- Frame of a robot's two-finger gripper; the wrist turns it, and both fingers slide along its front.
- Datum: where the gripper servo's output axis (z, up) crosses the wrist's axis (y, forward); x along the slide.
- Servo, from below: case 20 mm wide, x -30.5 to 10. One ear has its top at z -1.5 and screws at x 13.6, y ±5.1. The output boss, 14 mm across, rises to z 5.2, and its 11 mm top to z 6.
- Wrist horn: 21 x 8 x 2 mm with a 10 mm hub, front face at y -10.4, M2 threads at x ±8.5. Its centre screw is driven from the front.
- Finger shoes, 22 mm long: back face at y 14.1; hooks at y 10.5 to 12, down to z 6 and up to z -7; rib at z 1.5 to 3.2, in to y 12.5. They travel from x 0.6–22.6 to 18–40, each side.
- Link screws enter from below, up to x ±20.8.
- Wrist torque: 0.36 N·m at stall.
- 200 a year.

Slots, hooks and pockets face five ways here. Printing in PA12 powder makes them in one piece without a tool, and nylon slides well when greased.

The body is a channel, open below, that the servo enters with 0.3 mm a side. Two blocks under the 2.5 mm roof take the ear's screws.

The front wall is the rail. Lips 1.5 mm thick and 2 mm high hold the shoes' hooks, and a groove guides the rib. Guiding faces get 0.3 mm of play and the others 0.5 mm, since printed faces wander. At 68 mm long, the rail still holds 16 of each shoe's 22 mm at full opening.

The upper hook's slot comes close to the channel's inside corner; a sloped haunch there leaves 1.4 mm of wall instead of 0.5.

The wrist horn sits in a pocket of its own shape, clamped by two screws. Pocket and screw holes both have 0.15 mm a side, but the screws stand further out: a horn that slips meets them at 1.0° and the pocket only at 1.3°. So the screws take the torque first, 0.36 N·m / 17 mm = 21 N each at stall. On the 2 mm wall that is 5 N/mm², which PA12 bears easily, and the pocket backs them up. A 5.5 mm hole in front admits the driver, and a long slot in the roof the link screws.

The part in CadQuery (millimetres):

```python
"""Gripper body."""

import cadquery as cq

SIDES = (-1, 1)
CLEAR = {2: 2.3, 2.5: 2.8, 3: 3.4, 4: 4.5}
SERVO_W = 20
SERVO_OFFSET = 10.3
SERVO_EAR_Z = 28
SERVO_EAR_T = 2.5
SERVO_HOLES = [(SERVO_OFFSET + i * 47.8 / 2, j * 10.2 / 2) for i in SIDES for j in SIDES]
HORN_HUB = 10
PCD = 17
PATTERN = [(PCD / 2 * i, PCD / 2 * j) for i, j in ((1, 0), (0, 1), (-1, 0), (0, -1))]
GRIP_L, GRIP_LOW, GRIP_HIGH, GRIP_ROOF = 68, -8.5, 7.5, 2.5
GRIP_ROOM, GRIP_BACK, GRIP_FRONT = SERVO_W / 2 + 0.3, 14.4, 13.8
GRIP_SERVO_Z = -32
ARM_HORN = (21, 2)  # length and thickness of the wrist's two-arm horn
RAIL_T, RAIL_H = 1.5, 2
FREE = 0.5
HOOK_IN = SERVO_W / 2 + FREE  # the fingers' hooks pass the servo's side
GUIDE_Z, GUIDE_DEPTH = (1, 3.5), 1.8  # a groove just under the rail's top edge makes a narrow guide near the links
OPENING = 21
LINK_T = 2
FINGER_PIN = 10.3
LINK_SCREW = {"shoulder": LINK_T + 0.2, "thread": (2, 2), "head": (4.5, 1)}  # a shoulder screw from below holds each end of a link


def holes(workplane, points, d):
    return workplane.pushPoints(points).circle(d / 2)


ceiling, ear_top = GRIP_HIGH - GRIP_ROOF, GRIP_SERVO_Z + SERVO_EAR_Z + SERVO_EAR_T
rail, groove, haunch = GRIP_FRONT - RAIL_T, HOOK_IN - FREE, 1.8
ear_x = -SERVO_HOLES[0][0]

body = (
    cq.Workplane("YZ", origin=(-GRIP_L / 2, 0, 0))
    .polyline([
        (-GRIP_BACK, GRIP_LOW), (-GRIP_ROOM, GRIP_LOW), (-GRIP_ROOM, ceiling), (GRIP_ROOM - haunch, ceiling), (GRIP_ROOM, ceiling - haunch),
        (GRIP_ROOM, GRIP_LOW + RAIL_H), (rail, GRIP_LOW + RAIL_H), (rail, GRIP_LOW), (GRIP_FRONT, GRIP_LOW),
        (GRIP_FRONT, GUIDE_Z[0]), (GRIP_FRONT - GUIDE_DEPTH, GUIDE_Z[0]), (GRIP_FRONT - GUIDE_DEPTH, GUIDE_Z[1]), (GRIP_FRONT, GUIDE_Z[1]),
        (GRIP_FRONT, GRIP_HIGH), (rail, GRIP_HIGH), (rail, GRIP_HIGH - RAIL_H), (groove, GRIP_HIGH - RAIL_H), (groove, GRIP_HIGH), (-GRIP_BACK, GRIP_HIGH),
    ])
    .close()
    .extrude(GRIP_L)
)

# seats for the servo's ear
ear = cq.Workplane("XY", origin=(0, 0, ear_top))
body = body.union(
    ear.pushPoints([(ear_x + 0.4, i * (GRIP_ROOM + 2.4) / 2) for i in SIDES])
    .rect(6.4, GRIP_ROOM - 2.4)
    .extrude(ceiling - ear_top)
)
body = body.cut(holes(ear, [(ear_x, y) for _, y in SERVO_HOLES[:2]], 2.3).extrude(7.8))

roof = cq.Workplane("XY", origin=(0, 0, ceiling))
body = body.cut(roof.circle(7.4).extrude(GRIP_ROOF))
slot_h = LINK_SCREW["head"][0] + 0.7
body = body.cut(roof.slot2D(OPENING + 2 * FINGER_PIN + slot_h, slot_h).extrude(GRIP_ROOF))  # the finger screws go in through it

# pocket for the wrist horn
pocket = cq.Workplane("XZ", origin=(0, -GRIP_ROOM, 0))
body = body.cut(pocket.slot2D(ARM_HORN[0] + 0.3, HORN_HUB - 2 + 0.3).extrude(ARM_HORN[1] + 0.1))

back = cq.Workplane("XZ", origin=(0, -GRIP_BACK, 0))
body = body.cut(holes(back, [(0, 0)], HORN_HUB + 0.3).extrude(GRIP_ROOM - GRIP_BACK))
body = body.cut(holes(back, PATTERN[::2], CLEAR[2]).extrude(GRIP_ROOM - GRIP_BACK))
body = body.cut(holes(cq.Workplane("XZ"), [(0, 0)], 5.5).extrude(-GRIP_FRONT))  # way for the horn screw and its driver

result = body
```
